Female half of a quick-release coupling under a drone. Datum: stem axis, z = 0 on the clamp below.

- Stem: 30 mm, 41.5 long; groove 30.5 to 34.9 from its flange, which rests on this part. A 4 mm pin, 22 out on +x, stands 5 proud.
- Clamp: four M4 threads at (±10, ±22).
- Catch: round-ended plate, 36 wide, 10.85 thick, sliding 2.7 along x on the clamp. Its lip lies at z = 7.5 to 10.95; its 18 mm button leaves on -x. A 5 mm spring ends at x = 28.
- Shoe: 16 x 12, at -28°, z = 21; its 18 x 13.6 flange stops 19.5 from the axis.
- Lever: pivots on a 4 x 36 pin, 26.5 out at -28°; cam at z = 14 to 28. Shut, it wraps from -31° to -170° at radius 30.05.
- Loads: 350 N pull on the stem, 250 N from the shoe.
- Outdoors, washed, greased. 60 a year.

The stem's groove must meet the catch's lip, and that sets the height. At 42 mm the groove lies 7.1 to 11.5 above the clamp, round a lip at 7.5 to 10.95. The pull then presses the catch against the roof of its slot, at 11 mm.

I mill it from 6061-T6 and anodise it. The body is 60 mm round, just inside the lever's band. Slot and spring pocket are cut from below, bore and screw wells from above, and the cam's pocket from the side at -28°.

The pivot pin is held on both sides of the cam: 9 mm below, and nearly 13 mm above, where a boss thickens the wall. Screw heads sit 12 mm above the clamp, in wells clear of the bore.

An 8 mm countersink gathers the locating pin, and the bore has a lead-in for the stem. A 3 mm hollow gives the thumb a hold opposite the lever's pivot.

The part in FreeCAD (millimetres):

```python
"""Receiver."""

import math
import FreeCAD as App
import Part
from FreeCAD import Vector

CLEAR = {2: 2.4, 2.5: 2.9, 3: 3.4, 4: 4.5}  # clearance hole for each screw
PRESS = 0.02
RECEIVER_D, RECEIVER_H, RECEIVER_SEAT = 60, 42, 12
RECEIVER_SCREWS = [Vector(x, y, 0) for x in (-10, 10) for y in (-22, 22)]
STEM_D = 30
CLOCK_PIN = Vector(22, 0, 0)
CLOCK_SINK = 8
CATCH_D = 36
CATCH_H = 11
CATCH_TRAVEL = 2.7
BUTTON_W = 18
SPRING_D = 5
SPRING_SEAT = 28
CAM_AT = -28
CAM_PIVOT = 26.5
CAM_Z = 14
CAM_H = 14
CAM_FLOOR = 19.5
THUMB_D, THUMB_DEEP, THUMB_Z, THUMB_H = 40, 3, 20, 8
SHOE = (16, 12, 2.2)
SHOE_PLAY = 0.1

X, Z = Vector(1, 0, 0), Vector(0, 0, 1)


def polar(r, angle):
    return Vector(r * math.cos(math.radians(angle)), r * math.sin(math.radians(angle)), 0)


def arc(center, r, start, end):
    """An arc in XY between two angles."""
    return Part.Arc(*[center + polar(r, a) for a in (start, (start + end) / 2, end)]).toShape()


def line(a, b):
    return Part.LineSegment(a, b).toShape()


def holes(spots, d, z0, z1, sink=0, point=False):
    """Holes from z0 to z1 along z; sink: a countersink at z0; point: the drill's cone at z1."""
    way = Vector(0, 0, math.copysign(1, z1 - z0))
    deep = (sink - d) / 2 if sink else 0
    hole = Part.makeCylinder(d / 2, abs(z1 - z0) - deep, Vector(0, 0, z0 + way.z * deep), way)
    if sink:
        hole = hole.fuse(Part.makeCone(sink / 2, d / 2, deep, Vector(0, 0, z0), way))
    if point:
        hole = hole.fuse(Part.makeCone(d / 2, 0, 0.3 * d, Vector(0, 0, z1), way))
    return [hole.translated(spot) for spot in spots]


def rounded_box(length, width, height, corner, axis, radius):
    """A box with its edges along an axis rounded."""
    box = Part.makeBox(length, width, height, corner)
    edges = [e for e in box.Edges if abs(e.tangentAt(e.FirstParameter).dot(axis)) > 0.9]
    return box.makeFillet(radius, edges)


def ribbed(angle, height, blend=5.2):
    """The round body with a rib at an angle; blend rounds the inside corners, to suit the cutter."""
    body_r, rib_r = RECEIVER_D / 2, 7
    pivot = Vector(CAM_PIVOT, 0, 0)
    x = ((body_r + blend) ** 2 + CAM_PIVOT**2 - (rib_r + blend) ** 2) / (2 * CAM_PIVOT)
    y = math.sqrt((body_r + blend) ** 2 - x**2)
    t = math.degrees(math.atan2(y, x))
    u = math.degrees(math.atan2(y, x - CAM_PIVOT))
    wire = Part.Wire([
        arc(pivot, rib_r, -u, u),
        arc(Vector(x, y, 0), blend, 180 + u, 180 + t),
        arc(Vector(0, 0, 0), body_r, t, 360 - t),
        arc(Vector(x, -y, 0), blend, 180 - t, 180 - u),
    ])
    return Part.Face(wire).extrude(Vector(0, 0, height)).rotated(Vector(0, 0, 0), Z, angle)


CAM_PIN = polar(CAM_PIVOT, CAM_AT)
CAM_PIN_D = 4
CAM_ROOF = CAM_Z + CAM_H + 0.2
RECEIVER_RIB, THUMB_AT = 108, polar(RECEIVER_D / 2 + THUMB_D / 2 - THUMB_DEEP, 150)


def catch_way():
    """The catch's way: a slot, open to -x for the button."""
    c, r = CATCH_TRAVEL - 0.1, (CATCH_D + 0.2) / 2
    half, round_r = (BUTTON_W + 0.4) / 2, 3
    left, right = Vector(-c, 0, 0), Vector(c, 0, 0)
    bend = math.degrees(math.asin((half + round_r) / (r + round_r)))
    x = (left + polar(r + round_r, 180 - bend)).x
    button = Part.makePolygon([
        Vector(x, half, 0),
        Vector(-RECEIVER_D, half, 0),
        Vector(-RECEIVER_D, -half, 0),
        Vector(x, -half, 0),
    ])
    wire = Part.Wire([
        arc(right, r, -90, 90),
        line(Vector(c, r, 0), Vector(-c, r, 0)),
        arc(left, r, 90, 180 - bend),
        arc(Vector(x, half + round_r, 0), round_r, -bend, -90),
        *button.Edges,
        arc(Vector(x, -half - round_r, 0), round_r, 90, bend),
        arc(left, r, 180 + bend, 270),
        line(Vector(-c, -r, 0), Vector(c, -r, 0)),
    ])
    return Part.Face(wire).extrude(Vector(0, 0, CATCH_H))


def make_receiver():
    """It stands on the clamp; the plug enters from +z."""
    receiver = ribbed(RECEIVER_RIB, RECEIVER_H)
    cam_rib = ribbed(CAM_AT, RECEIVER_H - CAM_ROOF).translated(Vector(0, 0, CAM_ROOF))
    receiver = receiver.fuse(cam_rib).removeSplitter()

    # a hollow for the thumb
    receiver = receiver.cut(Part.makeCylinder(THUMB_D / 2, THUMB_H, THUMB_AT + Vector(0, 0, THUMB_Z)))
    receiver = receiver.cut(holes([Vector(0, 0, 0)], STEM_D, RECEIVER_H, 0, sink=STEM_D + 2))
    receiver = receiver.cut(catch_way())

    # the spring's pocket
    w = SPRING_D + 2.6
    receiver = receiver.cut(rounded_box(SPRING_SEAT, w, SPRING_D + 0.4, Vector(0, -w / 2, 0), Z, 1.6))

    # the cam's pocket, outward through the lever's pivot
    middle = CAM_Z + CAM_H / 2
    w, h = 19, CAM_H + 0.4
    pocket = rounded_box(RECEIVER_D / 2, w, h, Vector(CAM_FLOOR, -w / 2, middle - h / 2), X, 2.2)
    receiver = receiver.cut(pocket.rotated(Vector(0, 0, 0), Z, CAM_AT))

    # the shoe's window
    w, h = SHOE[0] + SHOE_PLAY, SHOE[1] + SHOE_PLAY
    window = rounded_box(CAM_FLOOR / 2, w, h, Vector(CAM_FLOOR / 2, -w / 2, middle - h / 2), X, SHOE[2])
    receiver = receiver.cut(window.rotated(Vector(0, 0, 0), Z, CAM_AT))

    receiver = receiver.cut(holes(RECEIVER_SCREWS, CLEAR[4], 0, RECEIVER_SEAT))
    receiver = receiver.cut(holes(RECEIVER_SCREWS, 7.5, RECEIVER_SEAT, RECEIVER_H))
    receiver = receiver.cut(holes([CAM_PIN], CAM_PIN_D - PRESS, RECEIVER_H, 0))
    receiver = receiver.cut(holes([CLOCK_PIN], 4.1, RECEIVER_H, RECEIVER_H - 7, sink=CLOCK_SINK, point=True))
    return receiver.removeSplitter()


result = make_receiver()
Part.show(result)
```
